Design the guide that carries one end of a tube mixer's hold-down plate on a 25 mm upright post and locks its height. Heights are from the plate's upper face, radii from the post's axis.

- Plate: 8 mm aluminium with a 26 mm post hole. It may be drilled to suit, but nothing may project below it. A foam pad covers its underside from 19 mm off the axis, towards the plate's middle.
- Liner: PTFE tube, 28.56 mm outside, 25.2 mm bore, 43 mm long, standing on the plate. It must not creep out. Its 7 mm side hole is at height 22.5 mm and faces away from the pad.
- Clamp: a knob with a brass M6 stud, tightened to 1.5 N m, presses on the post through that hole. The knob's hub comes as near as 24.5 mm to the axis.
- Swung aside, the 18 N plate hangs on one guide, its middle 168 mm from the axis.
- Wiped with 70% ethanol, 4 to 40 °C.
- 1,200 a year.

Post, liner and plate hole share one axis, so the sleeve is turned from 6061-T6 bar. Bore and lip are cut in one chucking, which keeps them in line, and the part is anodised black.

The 28.5 mm bore grips the liner by 0.06 mm. PTFE creeps, so a 2 mm lip shuts it in above and the plate does so below. The lip's 26 mm opening clears the post by 0.5 mm a side, against the liner's 0.07 mm once the press fit has closed its bore, so the aluminium stays off the post.

A 45 mm outside diameter leaves 2 mm to the knob's hub and 8.25 mm of wall for the M6 thread. The stud pushes with 1.5 / (0.2 × 0.006) = 1,250 N, or about 1,250 / (π × 5 × 8.25) = 10 MPa of shear in that thread.

Four M4 holes in the lower face take countersunk screws through the plate. The hanging plate's 18 × 0.168 = 3 N m puts about 3 / (2 × 0.026) = 58 N on each of two screws. On an 18.5 mm radius they keep 2 mm of wall or more on both sides, above the broken edges. Set at 45°, their heads miss the pad.

The model, in CadQuery:

```python
"""Sleeve."""

import cadquery as cq

PITCH = {3: 0.5, 4: 0.7, 5: 0.8, 6: 1, 10: 1.5}
EDGE = 0.5  # broken edge

PLATE_HOLE = 26
SLEEVE_D, SLEEVE_H = 45, 45
LINER_SEAT = 28.5
LINER_H = 43
SLEEVE_SCREWS, SLEEVE_TAP = (18.5, 45, 360, 4), 13.5


def blind(spots, thread, depth):
    """Tapped holes, upwards from the lower face, drilled three pitches deeper than the thread."""
    core, deep = thread - PITCH[thread], depth + 3 * PITCH[thread]
    holes = cq.Workplane("XY").polarArray(*spots).circle(thread / 2).extrude(depth)
    drilled = cq.Workplane("XY").polarArray(*spots).circle(core / 2).extrude(deep)
    return holes.union(drilled)


def rod_profile(d, h):
    return [(d / 2 - EDGE, 0), (d / 2, EDGE), (d / 2, h - EDGE), (d / 2 - EDGE, h)]


r, lip = LINER_SEAT / 2, PLATE_HOLE / 2
sleeve = (
    cq.Workplane("XZ")
    .polyline([
        *rod_profile(SLEEVE_D, SLEEVE_H),
        (lip + EDGE, SLEEVE_H),
        (lip, SLEEVE_H - EDGE),
        (lip, LINER_H),
        (r, LINER_H),
        (r, EDGE),
        (r + EDGE, 0),
    ])
    .close()
    .revolve(360, (0, 0, 0), (0, 1, 0))
)
sleeve = sleeve.cut(blind(SLEEVE_SCREWS, 4, SLEEVE_TAP))
sleeve = sleeve.cut(
    cq.Workplane("YZ", origin=(0, 0, SLEEVE_H / 2)).circle(3).extrude(SLEEVE_D)
)

result = sleeve
```
